Each of a robot's two large arm joints has a hard stop at both ends of its travel. In normal use the stop must bear a stalled drive without harm. If the drive runs away at full speed, the stop may be destroyed, but must spare the castings. Four go into each robot, 1,600 a year.

- Seat: a flat pad, 43 × 62 mm at the smallest, with one M8 thread, 15.5 deep, at its centre.
- Opposite: a flat cast face, parallel to the pad, which is 26 mm away when contact begins.
- Push to bear without yielding: about 100 kN.
- Energy to take once: about 2.1 kJ per stop.
- A used one is changed in the cell with a hand tool.
- Surroundings: dust, some grease.

Rubber can't take 2.1 kJ in 26 mm, so the piece has to fold. A thin-walled cup does that at a fairly steady force, and soft aluminium folds without splitting as readily as a hard alloy would. I turn it from 6063-T6 bar.

The wall follows from the push. Outside 42, which the smallest pad just holds, and inside 32 leave 581 mm²; at a yield of about 200 MPa that is 116 kN, some 15% over the 100 kN it must bear. That is the usual yield, though. Such bar is guaranteed only 170 MPa, which gives 99 kN and no margin, so it must be bought with a certified yield of at least 190 MPa, for 110 kN. I expect it to fold at about 170 kN over 13.5 mm, which takes 2.3 kJ. Both figures are to be tested on a press.

The cup is 26 long with its open end toward the striking face. A 3 mm floor with a 9 mm hole sits on the pad, and a low-headed M8 screw goes in from the open end. The bore is 23 deep, so the fold ends before it reaches the screw head. One screw out, and a new cup goes in.

The model, in CadQuery:

```python
"""Crush cup. z = 0 is its open end, toward the striking face; the floor's outer face, which sits on the pad, is at z = 26."""

import cadquery as cq

CLEARANCE = {4: 4.5, 5: 5.5, 6: 6.6, 8: 9, 10: 11, 12: 13.5, 16: 17.5, 20: 22}

outside, length = 42, 26
inside, depth = 32, 23
edge = 0.5
size = 8

CRUSH_CUP_HOLE = CLEARANCE[size]

result = (
    cq.Workplane("XY")
    .circle(outside / 2)
    .extrude(length)
    .faces("<Z")
    .workplane()
    .hole(inside, depth)
    .faces("<Z or >Z")
    .edges()
    .chamfer(edge)
    .faces(">Z")
    .workplane()
    .hole(CRUSH_CUP_HOLE)
)
```
